- Job: holds two lenses in front of the eyes in a hand-held stereo viewer, and carries a thin sheet light shield round its rim.
- Datum: the top of the rail that it stands on, at the centreline.
- Lenses: 32 mm square with R5 corners, 11 mm at the thickest, centres 64 mm apart and 40 mm up. Flat face to the eye, on a 1.5 mm foam ring.
- Lens retainers on the card side: 2 x 8 mm screws, 29 mm each side of centre, 19 and 61 mm up. The lens's crown stands 1.1 mm out through the retainer's opening, with the foam squeezed to 1.1 mm.
- Rail: two 2 x 16 mm screws from below, 24 mm each side and 6 mm from the eye face.
- Divider on the card side: one 2 x 16 mm screw from the eye side, 31 mm up, with at least 10 mm of thread in the divider.
- Shield: 0.5 mm sheet, bent from flat, running toward the face. It needs a seat and an edge to butt against. It also passes under the board, between it and the rail, and is held by the rail's screws and three 1.2 x 10 mm nails into the rim.
- Room: 150 mm wide, 90 mm high.
- Indoor use; 30,000 a year.

Cherry routs cleanly, and a 13 mm board gives an 11 mm socket with a 2 mm lip behind it. Both faces are routed, then the edge is drilled in a jig.

Sockets are 32.4 mm square, 0.4 over the lens. Their 5.2 mm corners let a cutter of up to 10 mm form them. Windows of 27 mm leave a ledge 2.7 mm wide for the foam.

The sheet can only bend one way, so the rim is a flat foot, two R28.5 sides and a shallow crown, all tangent: 129 mm wide and 73 high. About 2.7 mm of wood remains outside each socket's upper corner.

A rounded bead on the card side, 4.5 mm thick and 3.5 proud, gives the sheet its edge to butt against. Its ends are short grain, so each has a pilot for a brad.

The divider's screw head sinks 8 mm into a 6 mm counterbore. That leaves 5 mm of wood under the head and 11 mm of screw in the divider.

CAD program (FreeCAD, mm):

```python
"""Lens board. The card side lies on z = 0 and the rail's top on y = 0, with y up. The hood is the shield, the septum the divider."""

from math import asin, cos, sin
import FreeCAD as App
import Part
from FreeCAD import Vector

BODY_SCREW = (2, 16)
SHORT_SCREW = (2, 8)
PILOT, CLEAR = {2: 1.4, 2.5: 1.8}, {2: 2.2, 2.5: 2.7}
PILOT_DEEP = 14
PILOT_SHORT = 8
RAIL_SCREW_X, RAIL_SCREW_Y = -6, 24
BOARD_T, FLAT_W, SIDE_R = 13, 72, 28.5
BOARD_H, CROWN_FLAT = 73, 5
BEAD_T, BEAD_OUT, BEAD_R = 4.5, 3.5, 2
BRAD_WAY = 50
BRAD_PILOT = (0.9, 8.5)
CROWN_RUN, CROWN_RISE = (FLAT_W - CROWN_FLAT) / 2, BOARD_H - 2 * SIDE_R
CROWN_R = SIDE_R + (CROWN_RUN**2 + CROWN_RISE**2) / (2 * CROWN_RISE)
CROWN_ANGLE = asin(CROWN_RUN / (CROWN_R - SIDE_R))
LENS = 32
LENS_CORNER = 5
EYE_PITCH = 64
LENS_Z = 40
LENS_PLAY = 0.2
WINDOW, WINDOW_R, WINDOW_BEVEL, SOCKET_DEPTH = 27, 3.5, 1, 11
LUG_PITCH = 42
LUG_X = -3  # toward the nose, so that the retainer, and with it the wedge-shaped lens, fits one way only
HOOD_T = 0.5
SEPTUM_SCREW_Z = 31
SINK_D, SINK_DEPTH = 6, 8  # in the board, for the head of the septum's screw


def oval(out=0):
    """The line round the board's seat for the hood, or one further out."""
    bottom, top = HOOD_T - out, HOOD_T + BOARD_H + out
    flat, crown_flat = FLAT_W / 2, CROWN_FLAT / 2
    side_x, side_y = flat + SIDE_R + out, HOOD_T + SIDE_R

    def crown(angle):
        r = CROWN_R + out
        return crown_flat + r * sin(angle), top - r + r * cos(angle)

    (mid_x, mid_y), (end_x, end_y) = crown(CROWN_ANGLE / 2), crown(CROWN_ANGLE)
    lines = [
        Part.LineSegment(Vector(-flat, bottom), Vector(flat, bottom)),
        Part.Arc(Vector(flat, bottom), Vector(side_x, side_y), Vector(end_x, end_y)),
        Part.Arc(Vector(end_x, end_y), Vector(mid_x, mid_y), Vector(crown_flat, top)),
        Part.LineSegment(Vector(crown_flat, top), Vector(-crown_flat, top)),
        Part.Arc(Vector(-crown_flat, top), Vector(-mid_x, mid_y), Vector(-end_x, end_y)),
        Part.Arc(Vector(-end_x, end_y), Vector(-side_x, side_y), Vector(-flat, bottom)),
    ]
    return Part.Face(Part.Wire([line.toShape() for line in lines]))


def eyes(size, corner, depth):
    """A rounded square block at each eye."""
    blocks = []
    for x in (-EYE_PITCH / 2, EYE_PITCH / 2):
        block = Part.makeBox(size, size, depth, Vector(x - size / 2, LENS_Z - size / 2, 0))
        uprights = [e for e in block.Edges if e.BoundBox.ZLength > depth / 2]
        blocks.append(block.makeFillet(corner, uprights))
    return Part.makeCompound(blocks)


LUGS = [(y * (EYE_PITCH / 2 + LUG_X), LENS_Z + z * LUG_PITCH / 2) for y in (1, -1) for z in (1, -1)]

bead = oval(BEAD_OUT).extrude(Vector(0, 0, BEAD_T))
bead = bead.makeFillet(BEAD_R, [e for e in bead.Edges if e.BoundBox.ZLength < BEAD_T / 2])
# the bead ends at the rail
bead = bead.cut(
    Part.makeBox(4 * FLAT_W, 2 * BEAD_OUT, 4 * BEAD_T, Vector(-2 * FLAT_W, -2 * BEAD_OUT, -2 * BEAD_T))
)

board = bead.fuse(oval().extrude(Vector(0, 0, BOARD_T))).removeSplitter()
board = board.cut(eyes(LENS + 2 * LENS_PLAY, LENS_CORNER + LENS_PLAY, SOCKET_DEPTH))
board = board.cut(eyes(WINDOW, WINDOW_R, BOARD_T))
window_box = App.BoundBox(
    -(EYE_PITCH + LENS) / 2, LENS_Z - LENS / 2, BOARD_T - 1,
    (EYE_PITCH + LENS) / 2, LENS_Z + LENS / 2, BOARD_T + 1,
)
window_edges = [e for e in board.Edges if window_box.isInside(e.BoundBox)]
board = board.makeChamfer(WINDOW_BEVEL, window_edges)
board = board.cut(Part.makeCylinder(CLEAR[BODY_SCREW[0]] / 2, BOARD_T, Vector(0, SEPTUM_SCREW_Z, 0)))
board = board.cut(
    Part.makeCylinder(SINK_D / 2, SINK_DEPTH, Vector(0, SEPTUM_SCREW_Z, BOARD_T - SINK_DEPTH))
)
for x, y in LUGS:
    board = board.cut(Part.makeCylinder(PILOT[SHORT_SCREW[0]] / 2, PILOT_SHORT, Vector(x, y, 0)))

# the rail's screws, in the underside
for x in (RAIL_SCREW_Y, -RAIL_SCREW_Y):
    board = board.cut(
        Part.makeCylinder(
            PILOT[BODY_SCREW[0]] / 2,
            PILOT_DEEP,
            Vector(x, HOOD_T, BOARD_T + RAIL_SCREW_X),
            Vector(0, 1, 0),
        )
    )

# the brads, square to the bead's rim; their way is measured along the hood's middle surface
brad_angle = (BRAD_WAY - FLAT_W / 2) / (SIDE_R + HOOD_T / 2)
rim_r = SIDE_R + BEAD_OUT
for side in (1, -1):
    spot = Vector(
        side * (FLAT_W / 2 + rim_r * sin(brad_angle)),
        HOOD_T + SIDE_R - rim_r * cos(brad_angle),
        BEAD_T / 2,
    )
    outward = Vector(side * sin(brad_angle), -cos(brad_angle), 0)
    # as far out of the rim as into it
    board = board.cut(
        Part.makeCylinder(BRAD_PILOT[0] / 2, 2 * BRAD_PILOT[1], spot - outward * BRAD_PILOT[1], outward)
    )

result = board
Part.show(result)
```
